On a shuttle's lifting wheel carrier, a gearmotor drives a wheel axle in line. This part joins the motor to the carrier and takes its torque: 14 N m rated, 42 peak.

Along the axle from the carrier's face:

- Wheel housing: 52 mm spigot, 24 mm long; four M5 screws on a 68 mm circle, level and upright.
- Gearbox face at 133 mm: 60 mm square and upright, pilot 50 x 3 mm, four M5 on a 70 mm circle at its corners; 2.75 kg. Its screws go in from the carrier's side.
- Coupling, 40 mm across, from 57 to 123; its clamp screws, at 70 and 110, are reached from the belt's side.
- Pulley, 20 mm wide, at 39; its belt, 50 mm over both strands, leaves sideways, rising 16.3°.
- Beyond 77 mm, everything passes an opening 76 mm wide and stays within 35 mm below the axis.
- 300 a year.

The axle and the gearbox shaft must line up across 133 mm. I therefore make a bell housing in one piece, from 6061-T6, and turn both centring bores and both end faces in one chucking. Separate plates on posts would add their errors.

The tube is 59 mm outside and 52 inside. Its bore slides over the wheel housing's spigot and clears the coupling by 6 mm all round. The last 8 mm narrow to 50 mm, for the gearbox's pilot.

Both flanges are 8 mm thick. The carrier's is 82 mm round. The motor's is milled to the gearbox's 60 mm square, turned 16.3° against the belt, so that it stands upright and passes the opening.

A window 22 mm wide opens the belt's side for pulley and belt. Two 12 mm holes stand over the coupling's clamp screws. These lie crosswise in the hubs, about 14.5 mm beside the axis, so the axle is turned until a screw points at its hole, and the 5 mm key goes in at a slant of about 31°; the hole then leaves it 12 × cos 31° − 3.5 × sin 31° = 8.5 mm. Four 7 mm holes in the carrier's flange let a straight driver reach the gearbox's screws.

The part in build123d (millimetres):

```python
"""Motor cradle. A bell housing: its bore centres on the wheel housing at z = 0, and on the gearbox's pilot at the other end. The belt leaves toward +x."""

import math
from build123d import *

X, Y, Z = Vector(1, 0, 0), Vector(0, 1, 0), Vector(0, 0, 1)
BOTH = (-1, 1)
HANGING = (Align.CENTER, Align.CENTER, Align.MAX)
LEAD_IN = 0.5
CLEAR = {3: 3.4, 4: 4.5, 5: 5.5, 6: 6.6, 8: 9.0}
FLANGE_PCD = 68
HOUSING_D = 52
DRIVE_IN = -92
PULLEY_KEY_AT = -49
COUPLING_KEY_AT = -80
FACES = {60: (50, 70, 5, 14, 35), 80: (70, 90, 6, 19, 40)}
SERVOS = {"Aisle": (80, 3, 95, 95, 38, 24), "Cross": (60, 12, 90, 80, 34, 24), "Lift": (60, 50, 90, 80, 34, 24), "Arm": (60, 10, 76, 80, 34, 24)}
CROSS_X, CROSS_Z = 220, 110
CARRIER_OUT = 537
CARRIER_T = 10
CARRIER_IN = CARRIER_OUT - CARRIER_T
SHAFT_X = 100
SHAFT_Z = 145
CROSS_BELT_Y = CARRIER_OUT + PULLEY_KEY_AT
SPIDER_GAP = 16
CROSS_MOTOR_Y = CARRIER_OUT + DRIVE_IN - SPIDER_GAP - FACES[60][4]
CRADLE_L, CRADLE_D, CRADLE_FLANGE_D, CRADLE_T = CARRIER_IN - CROSS_MOTOR_Y, 59, 82, 8
CRADLE_WINDOW_W, CRADLE_WINDOW_X, CRADLE_KEY_HOLE, CRADLE_CLAMP_HOLE = 22, 4, 7, 12
CRADLE_TURN = math.degrees(math.atan2(SHAFT_Z - CROSS_Z, CROSS_X - SHAFT_X))  # of its screws against the belt


def place(point, z_dir=Z, x_dir=None):
    """A piece's origin at the point, with its z and x axes turned as given."""
    return Plane(origin=point, x_dir=x_dir or (Y if abs(z_dir.X) > 0.9 else X), z_dir=z_dir).location


def ring(pcd, count, start=0, centre=(0, 0)):
    turns = [math.radians(start + k * 360 / count) for k in range(count)]
    return [(centre[0] + pcd / 2 * math.cos(t), centre[1] + pcd / 2 * math.sin(t)) for t in turns]


def outline(points, plane=Plane.XY, radius=0):
    with BuildSketch(plane) as sketch:
        Polygon(*points, align=None)
        if sketch.face().normal_at().Z < 0:
            Polygon(*reversed(points), align=None, mode=Mode.REPLACE)
        if radius:
            fillet(sketch.vertices(), radius)
    return sketch.sketch


def turned(profile):
    """Revolves a profile of (radius, z) about the z axis."""
    revolve(outline(profile, Plane.XZ), Axis.Z)


def bore(d, depth, point, out):
    """A plain or tapped hole that runs from the point into another hole."""
    with Locations(place(point, out)):
        Cylinder(d / 2, depth, align=HANGING, mode=Mode.SUBTRACT)


CRADLE_WINDOW_Z, SPIDER_Y = CARRIER_IN - CROSS_BELT_Y, CARRIER_OUT + DRIVE_IN - SPIDER_GAP / 2
CRADLE_CLAMP_Z = [CARRIER_IN - SPIDER_Y + s * (CARRIER_OUT + COUPLING_KEY_AT - SPIDER_Y) for s in BOTH]  # over the middle of each hub

c, r, flange, seat, pilot, neck = LEAD_IN, CRADLE_D / 2, CRADLE_FLANGE_D / 2, HOUSING_D / 2, FACES[60][0] / 2, CRADLE_L - CRADLE_T
bolts = ring(FACES[60][1], 4, CRADLE_TURN + 45)
with BuildPart() as cradle:
    turned([(seat + c, 0), (flange, 0), (flange, CRADLE_T), (r, CRADLE_T), (r, neck), (flange, neck), (flange, CRADLE_L),
            (pilot + c, CRADLE_L), (pilot, CRADLE_L - c), (pilot, neck), (seat, neck), (seat, c)])
    with BuildSketch(Plane.XY.offset(neck)):  # the motor's flange is square, to pass the opening and stay within 35 below the axis
        Circle(flange + 1)
        Rectangle(SERVOS["Cross"][0], SERVOS["Cross"][0], rotation=CRADLE_TURN, mode=Mode.SUBTRACT)
    extrude(amount=CRADLE_T, mode=Mode.SUBTRACT)
    with Locations((CRADLE_WINDOW_X, 0, CRADLE_WINDOW_Z)):
        Box(r, 2 * flange, CRADLE_WINDOW_W, align=(Align.MIN, Align.CENTER, Align.CENTER), mode=Mode.SUBTRACT)
    for z in CRADLE_CLAMP_Z:
        bore(CRADLE_CLAMP_HOLE, r / 2, (r, 0, z), X)  # a key reaches the clamp screws of the coupling's two hubs through these
    for x, y in ring(FLANGE_PCD, 4, CRADLE_TURN):
        bore(CLEAR[5], CRADLE_T, (x, y, 0), -Z)
    for x, y in bolts:
        bore(CLEAR[5], CRADLE_T, (x, y, CRADLE_L), Z)
        bore(CRADLE_KEY_HOLE, CRADLE_T, (x, y, 0), -Z)  # a straight driver reaches the gearbox's screws through these

result = cradle.part
```
